This is the turning head of a pipette stand. Datum is the top face of the column it turns on.

- **Bearing:** two bushes press into its hub, 13 mm bodies, 5 mm deep, with flanges 17 mm across and 1.5 mm thick. Their outer faces must lie at 0 and 23.95 mm. A fixed knob, 27 mm across, starts at 24.3 mm.
- **Six soft TPE grips,** 60° apart, are moulded on and must not tear off. Each holds a pipette 62 mm from the axis, has its back 40.5 mm out and is 47 mm wide. Finger rests lie at 16 mm.
- **At least five more pipettes** hang between them by the plunger button: 4 mm stems, buttons 13 to 25 mm, 120 g each. They load from the side and must survive a spin.

The stand tips about a line 69 mm from the axis. A hand may lean on a place with 50 N. Ethanol and bleach are used on it. We make 20,000 a year, without side slides.

The stems hang 63.5 mm from the axis, inside the tipping line, on six rigid hooks between the grips. Each notch is 4.5 mm wide at the rim and opens to a 9.5 mm eye, so even a 13 mm button has a ledge. Lips about 4 mm high stop it sliding outwards. The brief's 25 mm button sets how far in the eyes lie. With its stem against the eye's inner side it reaches 73.1 mm from the axis, and so sits inside the lips, whose inner faces stand at about 74 mm. With the eyes at 66 mm it would reach nearly 2 mm too far out and ride on the lips, and then only friction would keep it from sliding out in a spin.

ABS is injection moulded as the first shot, and the TPE bonds to it. Curved prongs, 3 mm thick and pierced by 2 mm holes, key each grip in place.

Skins are about 2.5 mm, hollow from below, with 1.3 mm ribs tying the arms to the hub. The hook plates are solid. Under 50 N on one lip, the strip beside the eye is 6.5 mm wide and 4.4 mm thick and sees 30 N/mm²; ABS yields at about 40.

The bushes sit in a 13 mm tube with 2 mm walls, hung in an open well so that the hub has no thick section.

The model, in build123d:

```python
"""Head."""

from functools import cache
from math import radians, tan
from build123d import *

WALL, THIN_WALL, RIB, DRAFT, RIB_DRAFT = 2.5, 2, 1.2, 1, 0.5
COLUMN_R = 13.5
JOURNAL_L = 24.3
END_PLAY = 0.35
SKIRT_GAP = 0.6
HUB_BORE = 13
BUSH_L = 6.5
FLANGE_D = 17
FLANGE_T = 1.5
PLACES, CROWN, CROWN_R, EDGE_ROUND, SKIRT_Z = 6, 23.5, 500, 4.5, 10
BAY = [(24.5, 8.3, 8), (66.5, 11, 12), (79, 5.8, 8), (97.5, 10, 5), (75.5, 40, 0), (-10, 40, 0)]  # window, seat, throat, fingertip
MOUTH = [(44.5, 13.5, 19), (59.5, 19.5, 3), (61.5, 22.7, 2.5), (70, 22, 1), (85, 30.5, 0)]  # seam of head and grip, side of the hook
NECK_X = 76.5  # where a finger is narrowest
GRIP = [(40.5, 23.5, 23), (69.5, 23.5, 2), (NECK_X, 12, 4), (100, 29.5, 0)]  # back, wing, neck, outside of the finger
SEAT_X = 62
BRIDGE_X, SADDLE, BRIDGE_ROUND, BRIDGE_BLEND = 37, 16, 3, 2
HOOK_R, LIP_T, LIP_TOP, EYE_X, EYE_D, EYE_BLEND, NOTCH = 77.5, 2.5, 22, 63.5, 9.5, 14, 4.5  # a 25 mm button sits inside the lips
ARM_END, ARM_RIB, SOCKET_X, SOCKET_R = 52, 1.3, 64, 26.5
HOOK_UNDERSIDE = [(HOOK_R + 1, 15, 0), (61.25, 15, 0), (ARM_END + 0.3, 16.4, 0)]  # thickest at the hook's root; the grip's wings meet it
PRONG_IN, PRONG_OUT, PRONG_END, PRONG_T, KEY_D = 16.8, 21.3, 67, 3, 2
HUB_TOP = JOURNAL_L - FLANGE_T - END_PLAY
HALF_PLACE = 180 / PLACES


def lean(height, angle=DRAFT):
    return height * tan(radians(angle))


def mirrored(half):
    return [(x, -y, radius) for x, y, radius in reversed(half)] + half


def outline(corners):
    """A face through the corners, each rounded to its radius."""
    with BuildSketch(mode=Mode.PRIVATE) as sketch:
        with BuildLine():
            Polyline([corner[:2] for corner in corners], close=True)
        make_face()
        for x, y, radius in corners:
            if radius:
                fillet(sketch.vertices().sort_by_distance((x, y))[0], radius)
    return sketch.face()


def strip(x0, x1, width):
    return outline(mirrored([(x0, width / 2, 0), (x1, width / 2, 0)]))


def drafted(face, z0, z1, angle=DRAFT):
    """The face raised from z0 to z1; a positive angle narrows it on the way up."""
    with BuildPart(mode=Mode.PRIVATE) as prism:
        extrude(Pos(Z=z0) * face, z1 - z0, dir=(0, 0, 1))
        draft(prism.faces().filter_by(Plane.XY, reverse=True), Plane.XY.offset(z0), angle)
    return prism.part


def post(radius, z0, z1, angle=DRAFT, x=0):
    """A drafted round from z0 to z1, standing at x."""
    return Solid.make_cone(radius, radius - lean(z1 - z0, angle), z1 - z0, Plane((x, 0, z0)))


def turned(corners):
    """A section revolved about z."""
    with BuildPart(mode=Mode.PRIVATE) as ring:
        with BuildSketch(Plane.XZ):
            add(outline(corners))
        revolve(axis=Axis.Z)
    return ring.part


def dome(top, radius):
    """A ball whose top lies at that height."""
    return Solid.make_sphere(radius, Plane((0, 0, top - radius), x_dir=(-1, 0, 0)))


@cache
def slab(inset):
    """The domed slab that head and grip share, with one round-edged bay; inset, the room under it."""
    plan = outline(mirrored(BAY))
    with BuildPart(mode=Mode.PRIVATE) as domed:
        add(drafted(Face(plan.outer_wire().offset_2d(-inset)) if inset else plan, 0, CROWN + 1))
        add(dome(CROWN - inset, CROWN_R), mode=Mode.INTERSECT)
        brink = domed.faces().filter_by(GeomType.SPHERE).edges()
        fillet([edge for edge in brink if edge.center().X > 0 and abs(edge.center().Y) < SOCKET_X / 2], EDGE_ROUND - inset)
    return domed.part


@cache
def deck(inset):
    """The slab with the sunken bridge that blends into the sides of its bay."""
    with BuildPart(mode=Mode.PRIVATE) as bridged:
        add(drafted(strip(BRIDGE_X + inset, SEAT_X, 2 * PRONG_OUT), 0, SADDLE - inset))
        fillet(bridged.edges().group_by(Axis.Z)[-1].sort_by(Axis.X)[0], BRIDGE_ROUND - inset)
        add(slab(inset))
        if not inset:
            fillet([edge for edge in bridged.edges(Select.NEW) if edge.center().Z > 1 and edge.center().X < SEAT_X - 0.5], BRIDGE_BLEND)
    return bridged.part


@cache
def star_sector():
    """The head's outline from the middle of one arm to the next, raised: the grip's mouth, and half a hook at each side."""
    with BuildSketch(mode=Mode.PRIVATE) as plan:
        Circle(HOOK_R)
        add(outline(mirrored(MOUTH)), mode=Mode.SUBTRACT)
        with PolarLocations(EYE_X, 2, -HALF_PLACE, 4 * HALF_PLACE):
            Circle(EYE_D / 2, mode=Mode.SUBTRACT)
            Rectangle(HOOK_R, NOTCH, align=(Align.MIN, Align.CENTER), mode=Mode.SUBTRACT)
        fillet([v for v in plan.vertices() if Vector(v).length > HOOK_R - 0.1], 1)
        fillet([v for v in plan.vertices() if abs(v.Y) > SOCKET_R and EYE_X < Vector(v).length < EYE_X + EYE_D / 2], EYE_BLEND)
    with BuildPart(mode=Mode.PRIVATE) as sector:
        add(drafted(plan.face(), SKIRT_Z, CROWN + 1))
        Cylinder(2 * HOOK_R, 2 * CROWN, 2 * HALF_PLACE, rotation=(0, 0, -HALF_PLACE), align=None, mode=Mode.INTERSECT)
        Hole(FLANGE_D / 2)
    return sector.part


@cache
def cored_sector():
    """The raised outline with the underside that the grip is moulded against."""
    with BuildPart(mode=Mode.PRIVATE) as hollow:  # pockets under the arms and the grip's socket
        add(drafted(outline(mirrored(GRIP)), 0, CROWN) & post(ARM_END + RIB, 0, CROWN))
        add(turned([(ARM_END, 0, 0), (HOOK_R + 1, 0, 0), *HOOK_UNDERSIDE]))
        add(post(ARM_END - RIB, 0, CROWN) - post(SOCKET_R, 0, CROWN, -DRAFT, SOCKET_X))
        add(post(PRONG_OUT, SKIRT_Z, CROWN, -DRAFT, SOCKET_X), mode=Mode.SUBTRACT)
        add(deck(WALL), mode=Mode.INTERSECT)
    with BuildPart(mode=Mode.PRIVATE) as prongs:  # they stiffen the grip, which keys through their holes
        add(post(PRONG_OUT, SKIRT_Z, SKIRT_Z + PRONG_T, -DRAFT, SOCKET_X))
        with Locations((SOCKET_X, 0, SKIRT_Z)):
            Hole(PRONG_IN)
            with PolarLocations((PRONG_IN + PRONG_OUT) / 2, 2, 90):
                Hole(KEY_D / 2)
        split(bisect_by=Plane.YZ.offset(PRONG_END), keep=Keep.BOTTOM)
    with BuildPart(mode=Mode.PRIVATE) as sector:
        add(star_sector())
        add(hollow, mode=Mode.SUBTRACT)
        add(prongs)
    return sector.part


bore, well, ceiling = HUB_BORE / 2, COLUMN_R - THIN_WALL, HUB_TOP - WALL
tube, step = bore + THIN_WALL, lean(ceiling, RIB_DRAFT)
with BuildPart(mode=Mode.PRIVATE) as sector:
    add(deck(0))
    add(turned([(HOOK_R - 2 * LIP_T, SADDLE, 0), (HOOK_R + 1, SADDLE, 0), (HOOK_R + 1, LIP_TOP - 2, 0),
                (HOOK_R - 0.6, LIP_TOP, 0.8), (HOOK_R - LIP_T, LIP_TOP, 0.8)]))  # the hooks' lips
    add(cored_sector(), mode=Mode.INTERSECT)
with BuildPart(mode=Mode.PRIVATE) as ribs:  # they tie a window's skirt and an arm to the hub
    for end, angle in ((BAY[0][0] - RIB, 0), (ARM_END - RIB / 2, HALF_PLACE)):
        add(Rot(Z=angle) * drafted(strip(tube - RIB / 2, end, ARM_RIB), SKIRT_Z, CROWN, -RIB_DRAFT))
    add(dome(CROWN - THIN_WALL, CROWN_R), mode=Mode.INTERSECT)
with BuildPart() as head:
    with PolarLocations(0, PLACES):
        add(sector)
    add(post(COLUMN_R, SKIRT_GAP, HUB_TOP, -DRAFT))
    # The tube that takes the bushes hangs in a well, under a recess for the upper flange
    add(turned([(0, 0, 0), (well, 0, 0), (well - step, ceiling, 0.8), (tube + step, ceiling, 0.8), (tube, FLANGE_T, 0),
                (bore, FLANGE_T, 0), (bore, BUSH_L, 0), (bore - step, JOURNAL_L / 2, 0), (bore, HUB_TOP + FLANGE_T - BUSH_L, 0),
                (bore, HUB_TOP, 0), (well, HUB_TOP, 0), (well + step, JOURNAL_L, 0), (0, JOURNAL_L, 0)]), mode=Mode.SUBTRACT)
    with PolarLocations(0, PLACES):
        add(ribs)

result = head.part
```
